We need the runner on which a 28 kg drone stands and lands, one on each side.

Datum: the runner's middle. Two leg fittings are bonded round it, centred 62 mm ahead and 62 mm behind. Each is 44 mm long with a 20.1 mm bore. A stretchy foam sleeve, 76 mm long and 19.4 mm in the bore, is pushed over each end and meets the ground.

To keep the aircraft from tipping forward or back, support must reach at least 200 mm each way from the middle. A 2 g landing puts 278 N on one runner, and a clumsy pilot puts all of it on one tip. Wet grass and grit are normal. Production is 400 a year.

The fittings' bore calls for a 20 mm outside diameter, so what is left to settle is wall, length and alloy.

The worst case is the whole 278 N at the very tip. A length of 466 mm reaches 233 mm each way, past the 200 mm asked, and leaves 149 mm of overhang beyond the fitting. That is 41 N·m. A 1 mm wall offers 270 mm³, so the tube sees about 153 MPa. In 7075-T6, which yields near 500 MPa, that is a safe threefold margin, and a thicker wall would only add mass.

The piece is sawn from stock tube. Both ends get 0.3 mm chamfers outside and inside, so that the sawn edge doesn't cut the foam as it is stretched on. It is anodised against wet and grit, and needs no holes, since the fittings are bonded.

The part in CadQuery (millimetres):

```python
"""Skid. z runs along it from one end, so the runner's middle lies at z = 233."""

import cadquery as cq

TUBE_WALL = 1
SKID_D = 20
SKID_LEN = 466

SKID_END = [(SKID_D / 2 - TUBE_WALL, 0.3), (SKID_D / 2 - TUBE_WALL + 0.3, 0), (SKID_D / 2 - 0.3, 0), (SKID_D / 2, 0.3)]

skid = (
    cq.Workplane("XZ")
    .polyline([*SKID_END, *((r, SKID_LEN - z) for r, z in reversed(SKID_END))])
    .close()
    .revolve(360, (0, 0, 0), (0, 1, 0))
)

result = skid
```
